- Purpose: to seal a signal receptacle where it is screwed to a motor's plastic end cap. Coolant and oil splash the outside.
- Receptacle: flange 38.1 mm square; round body 28 mm across behind it; four M3 screws on a 29.4 mm square about the same centre.
- Cap: a flat moulded pad, 40 mm wide, with a 29 mm hole for the body. The screws go into blind threaded inserts.
- Nothing but the screws sets the gap between flange and pad.
- The pad is glass-filled plastic and may be out of flat by a tenth or two.
- The receptacle may be taken off and refitted.
- 5,000 a year.

Oil and coolant point to nitrile, and a flat seal with five holes is cheapest cut from sheet on a steel-rule die.

I take 1.5 mm sheet. Drawn down to about 1.2 it is squeezed by a fifth, or 0.3 mm, which is more than the pad's unevenness. Thinner sheet would have less to give. With no stop under the flange, the screws must be tightened evenly and to a set torque.

The outline is 38.1 square like the flange, so its sides lie flush. The centre hole is 29, which clears the 28 body by 0.5 all round and leaves a band 4.5 wide at the narrowest.

The screws pass 3.2 holes in the sheet. Because their inserts are blind, liquid that creeps along a thread gets no further, and the band inside the holes, about 4.7 wide, still seals the opening.

CAD program (FreeCAD, mm):

```python
"""Feedback gasket."""

import FreeCAD as App
import Part
from FreeCAD import Vector

GASKET_T = 1.5
FEEDBACK_SHELL = (38.1, 29.4, 31.75, 28)  # MS3102A20, 1 1/4-18 UNEF


def square_of(pitch):
    return [(i * pitch / 2, j * pitch / 2) for i, j in ((1, 1), (-1, 1), (-1, -1), (1, -1))]


shell = FEEDBACK_SHELL

flange, pitch, _, back = shell
gasket = Part.makeBox(flange, flange, GASKET_T, Vector(-flange / 2, -flange / 2, 0))
corners = [e for e in gasket.Edges if e.BoundBox.ZLength > GASKET_T / 2]
gasket = gasket.makeFillet(3, corners)

holes = [Part.makeCylinder(back / 2 + 0.5, GASKET_T + 2, Vector(0, 0, -1))]
for x, y in square_of(pitch):
    holes.append(Part.makeCylinder(3.2 / 2, GASKET_T + 2, Vector(x, y, -1)))
gasket = gasket.cut(holes)

result = gasket
Part.show(result)
```
